This is the chassis of a drone's petrol-fired fogger. Datum: its underside, x right from the middle, y rearward, in mm.

It stands on M4 vibration mounts at (±45, ±235). Over it fit a 0.6 mm duct, 136 wide, y −450 to 252, with a 0.8 mm end plate, and a 0.6 mm box with a 1 mm back, 380 wide, y 252 to 372. Their M3 screws sit 10 up: duct sides y −400, −60, 140; box sides y 312; rear x ±176.

M3 points on the floor: engine (±28, 245), (±58, 245), (±30, 213/2/−375); units (85, 312±22), (145, 312±22), (−54, 320±22). Two ribs underneath fix at (±56, 132/358), hold the nuts for (±58, 245) and carry the box.

An 84 wide petrol tank slides in from behind at x −120. Cooling air enters from below, out of reach of fingers; spilt petrol must drain. Load: 3.6 kg at 2 g. 50 a year.

One sheet has to carry everything and locate two covers, so I laser-cut it from 1 mm 5052 aluminium and bend it. It forms a tray 134.8 mm wide that becomes one 378.8 mm wide, so the 0.6 mm skins lie outside its flanges.

The flanges are 16 mm high and take clinch nuts at 10 mm, because 1 mm of sheet holds only two turns of M3. They stop on both sides of the step in width. That leaves a flat neck, which the ribs bridge.

Air enters by 35 slots, 80 × 8 mm. The width keeps fingers safe: behind a slot of up to 8 mm, ISO 13857 asks for 20 mm to the danger, and the engine's hot jacket is 31 mm above the floor's underside. A 9 mm slot would need 80 mm, and miss that by 49 mm. Petrol drains through an 84 × 76 mm opening at the rear. The rear flange is split, with an 88 mm gap for the petrol tank. Most cut edges are broken by 0.2 mm so that the paint holds on them.

The model, in build123d:

```python
"""Pod floor. The chassis of the fogger: a long tray under the duct, and a wide one under the box."""

import math
from build123d import *

FRAME_Y = 235
M3_CLEAR = 3.4
M4_CLEAR = 4.5
M5_CLEAR = 5.5
CLINCH = {3: (4.2, 6.3, 1.5), 4: (5.4, 7.9, 2)}  # shank, body, height
BEND_R = 1
ISOLATOR_X = 45
DUCT_W = 136
DUCT_FRONT = -450
GUARD_T = 0.6
END_PLATE_T = 0.8
EDGE_BREAK = 0.2  # brushed onto the cut edges
BOX_Y = 252
BOX_W = 380
BOX_L = 120
FLOOR_T, FLOOR_FLANGE, FLOOR_GAUGE, CORNER_GAP = 1, 16, 10, 0.4
RIB_STUD_X = 56
RIB_STUD_PITCH = 226
DUCT_SCREW_YS, BACK_SCREW_X = (-400, -60, 140), 176
FLOOR_SLOT, FLOOR_SLOT_YS = (80, 8), (-300, -170, -70, 65, 155)  # length and width, at most 8 to keep fingers off the hot jacket; middles along y
BOX_MID = BOX_Y + BOX_L / 2
FIREWALL_T = 0.6
FIREWALL_FOOT = (12, 7)
FIREWALL_BOLT_XS = (-58, -28, 28, 58)
FIREWALL_Y = BOX_Y - FIREWALL_T
SLEEVE_Y = 203
SUPPORT_YS = (12, -365)
SUPPORT_FOOT = (16, FLOOR_GAUGE)
SUPPORT_BOLT_XS = (-30, 30)
PETROL_SIZE = (84, 72, 185)
PETROL_X = -120
PETROL_GATE = PETROL_SIZE[0] + 4
IGNITER_AT, PUMP_AT, PETROL_VALVE_AT, UNIT_BOLT = (85, BOX_MID), (145, BOX_MID), (-54, BOX_MID + 8), 22
SIGNS = (-1, 1)
CORNERS = [(sx, sy) for sx in SIGNS for sy in SIGNS]


def four(x, y):
    return [(sx * x, sy * y) for sx, sy in CORNERS]


def facing(origin, z_dir, x_dir=None):
    return Plane(origin=origin, z_dir=z_dir, x_dir=x_dir).location


def flange(start, end, height, t):
    """A bend and its upright leg; start and end lie on the outer mould line, with the sheet to their left."""
    way, r = Vector(*end) - Vector(*start), BEND_R + t
    with BuildPart() as part:
        with BuildSketch(Plane(origin=start, x_dir=Vector(0, 0, 1).cross(way), z_dir=way)):
            with Locations((r, r)):
                Circle(r)
                Circle(BEND_R, mode=Mode.SUBTRACT)
            Rectangle(r, r, align=Align.MIN, mode=Mode.INTERSECT)
            with Locations((0, r)):
                Rectangle(t, height - r, align=Align.MIN)
        extrude(amount=way.length)
    return part.part


def brushed(blank, t, edge_break):
    """Breaks a sheet piece's cut edges from both faces. Screw and clinch holes, and the reliefs in line with a bend, stay square."""
    if not edge_break:
        return blank
    with BuildPart() as part:
        add(blank)
        edges = [e for f in part.faces() if 2 * f.area > 1.1 * t * sum(e.length for e in f.edges()) for e in f.edges()]  # of the faces wider than the sheet is thick
        folds, cuts = ([e for e in edges if edges.count(e) == n] for n in (2, 1))
        lines = [(fold @ 0, fold % 0) for fold in folds]
        relief = lambda ends: any(all((p - start).cross(way).length < 0.01 for p in ends) for start, way in lines)
        chamfer([e for e in cuts if not (e.is_closed and e.length < math.pi * M5_CLEAR or relief((e @ 0, e @ 0.5)))], edge_break)
    return part.part


FLOOR_X, TRAY_X, BOX_BACK = DUCT_W / 2 - GUARD_T, BOX_W / 2 - GUARD_T, BOX_Y + BOX_L
FIREWALL_BOLTS = [(x, BOX_Y - FIREWALL_FOOT[1]) for x in FIREWALL_BOLT_XS]
SUPPORT_BOLTS = [(x, y) for y in (SLEEVE_Y + SUPPORT_FOOT[1], *[y - SUPPORT_FOOT[1] for y in SUPPORT_YS]) for x in SUPPORT_BOLT_XS]
UNIT_BOLTS = [(x, y + s * UNIT_BOLT) for x, y in (IGNITER_AT, PUMP_AT, PETROL_VALVE_AT) for s in SIGNS]
FLOOR_RIB_Y = BOX_Y - FIREWALL_FOOT[1]
RIB_STUDS = [(x, FLOOR_RIB_Y + y) for x, y in four(RIB_STUD_X, RIB_STUD_PITCH / 2)]
RIB_BOLTS = [FIREWALL_BOLTS[0], FIREWALL_BOLTS[-1]]
SIDE_SCREWS = [*[((s * DUCT_W / 2, y, FLOOR_GAUGE), (s, 0, 0), GUARD_T) for s in SIGNS for y in DUCT_SCREW_YS], *[((s * BOX_W / 2, BOX_MID, FLOOR_GAUGE), (s, 0, 0), GUARD_T) for s in SIGNS]]
REAR_SCREWS = [((s * BACK_SCREW_X, BOX_BACK, FLOOR_GAUGE), (0, 1, 0), FLOOR_T) for s in SIGNS]
edge_break = EDGE_BREAK

r, front, step, rear = BEND_R + FLOOR_T, DUCT_FRONT + END_PLATE_T + CORNER_GAP, BOX_Y + GUARD_T + CORNER_GAP, BOX_BACK - FLOOR_T
with BuildPart() as part:
    with BuildSketch():
        right = [(FLOOR_X - r, front), (FLOOR_X - r, step), (TRAY_X - r, step), (TRAY_X - r, rear - r)]
        Polygon(*right, *[(-x, y) for x, y in right[::-1]], align=None)
        for places, d in ((four(ISOLATOR_X, FRAME_Y), M4_CLEAR), (FIREWALL_BOLTS[1:-1] + SUPPORT_BOLTS, CLINCH[3][0]), (UNIT_BOLTS + RIB_BOLTS, M3_CLEAR), (RIB_STUDS, 3)):
            with Locations(*places):
                Circle(d / 2, mode=Mode.SUBTRACT)
        with Locations(*[(0, y) for y in FLOOR_SLOT_YS]), GridLocations(FLOOR_SLOT[1] + 6, 0, 7, 1):  # cooling air enters
            SlotOverall(*FLOOR_SLOT, rotation=90, mode=Mode.SUBTRACT)
        with Locations((5, BOX_MID + 6)):  # spilt petrol drains under the carburettor
            RectangleRounded(84, 76, 12, mode=Mode.SUBTRACT)
        with Locations((PETROL_X, rear - r)):  # the edge between the rear flanges stands back from their bends
            Rectangle(PETROL_GATE, 2 * FLOOR_T, mode=Mode.SUBTRACT)
    extrude(amount=FLOOR_T)
    for x, y0, y1 in ((FLOOR_X, front, FIREWALL_Y - 2), (TRAY_X, step, rear - 2 * r)):
        add([flange((x, y0), (x, y1), FLOOR_FLANGE, FLOOR_T), flange((-x, y1), (-x, y0), FLOOR_FLANGE, FLOOR_T)])
    for s in SIGNS:  # the petrol tank slides in between these two
        ends = sorted((s * (TRAY_X - 2 * r), PETROL_X + s * PETROL_GATE / 2))
        add(flange((ends[1], rear), (ends[0], rear), FLOOR_FLANGE, FLOOR_T))
    with Locations(*[facing(place, way) for place, way, _ in SIDE_SCREWS + REAR_SCREWS]):
        Hole(CLINCH[3][0] / 2, 3 * FLOOR_T)

result = brushed(part.part, FLOOR_T, edge_break)
```
